I need a small shelf that carries the flight controller of an unmanned aircraft. Take the front face of the rear bulkhead as the datum and measure forward.

Two side rails of 3 mm plywood stand 58 mm apart inside. Each has two slots, 14.2 × 3.2 mm, centred at 14 and 42 mm. The controller weighs 16 g and hangs underneath on four 6 mm standoffs with M3 studs, on a 30.5 mm square centred at 32 mm. The studs take nuts on top.

The camera hangs further forward, so stay behind 65 mm. The shelf should also tie the rails together. Launch and pull-ups reach 6 g, in dry air. Four a year, as light as is sensible.

At 6 g the controller pulls with about 1 N, so strength hardly matters. What counts is that the shelf fits the rails squarely and ties them together. I cut it from 3 mm birch plywood, which fills the 3.2 mm slots with a little room for glue and needs no tool at four a year.

The plate is 56 mm long, back to the bulkhead, and 58 mm wide. Two 14 mm tabs a side reach 3 mm out, through the rails' full thickness. Four 3.4 mm holes take the M3 studs.

A 42 × 22 mm slot in the middle removes about a quarter of the wood. It leaves 7 mm at front and rear and at least 2.5 mm beside the holes.

CAD program (CadQuery, mm):

```python
"""Avionics tray.

x runs forward, with its origin at the aircraft's nose: the bulkhead's front face, the datum, lies at x = -458. z runs up from the tray's underside.
"""

import cadquery as cq

PLY = 3  # plywood
RAIL_Y = 29
MAIN_FRAME_X = -458
AVIONICS_TRAY_X = -402
TRAY_TABS = (-80, -136, -180, -232, -416, -444)
TRAY_TAB = 14
FC_X = -426
FC_HOLES = 30.5
M3_CLEAR = 3.4


def corners(x, length, width):
    return [(x + a * length / 2, b * width / 2) for a in (1, -1) for b in (1, -1)]


FC_POSTS = corners(FC_X, FC_HOLES, FC_HOLES)


def tray_outline(front, rear, tabs):
    tray = (
        cq.Workplane("XY")
        .center((front + rear) / 2, 0)
        .rect(front - rear, 2 * RAIL_Y)
        .extrude(PLY)
    )
    tray_tabs = (
        cq.Workplane("XY")
        .pushPoints([(x, 0) for x in tabs if rear < x < front])
        .rect(TRAY_TAB, 2 * (RAIL_Y + PLY))
        .extrude(PLY)
    )
    return tray.union(tray_tabs)


posts = cq.Workplane("XY").pushPoints(FC_POSTS).circle(M3_CLEAR / 2).extrude(PLY)
slot = cq.Workplane("XY").center(FC_X - 4, 0).slot2D(42, 22).extrude(PLY)

result = tray_outline(AVIONICS_TRAY_X, MAIN_FRAME_X, TRAY_TABS).cut(posts).cut(slot)
```
